The face of a small camera drone is styled like a phone's camera cluster, and most of its lenses are only for show. This is the larger of the dummies.

- It is glued into a round, flat-bottomed seat, 5.7 mm in diameter and about 1.2 mm deep.
- The plate around the seat is sunk 0.8 mm below the nose's outer face. The lens should not stand beyond that outer face, where it would be scratched: at most 2.0 mm from the seat's floor.
- From half a metre it should pass for a real camera lens: dark, glossy, with some depth.
- It carries no load and no light has to pass through it.
- 400,000 a year, at the lowest possible cost.

Gloss and depth are all that this piece sells, so I mould it in black acrylic, which comes out of a polished mould with a glassy surface and needs no coating.

It is 5.5 mm across, which leaves 0.1 mm all round in the seat for placing and for glue. The back is flat and lies on the seat's floor.

The front imitates a lens in three steps: a flat rim 0.6 mm wide, a shallow cone that sinks 0.25 mm toward the middle, and a small raised button with a rounded edge that catches a highlight. The button is the highest point at 1.45 mm, so the lens stands slightly proud of its plate and still lies about half a millimetre below the nose's outer face. Every surface faces front or back or runs straight, so a plain two-part mould makes it.

CAD program (build123d, mm):

```python
"""Large lens."""

from build123d import *

UP = (Align.CENTER, Align.CENTER, Align.MIN)
LENS_LARGE_D = 5.5
LENS_H = 1.1
d = LENS_LARGE_D

with BuildPart() as body:
    with BuildSketch(Plane.XZ):
        r, rim = d / 2, LENS_H + 0.25
        Polygon((0, 0), (r, 0), (r, rim), (r - 0.6, rim), (r / 2, LENS_H), (0, LENS_H), align=None)
    revolve(axis=Axis.Z)
    with Locations((0, 0, LENS_H)):
        Cylinder(r / 2 - 0.2, 0.35, align=UP)
    fillet(body.edges().sort_by(Axis.Z)[-1], 0.3)

result = body.part
```
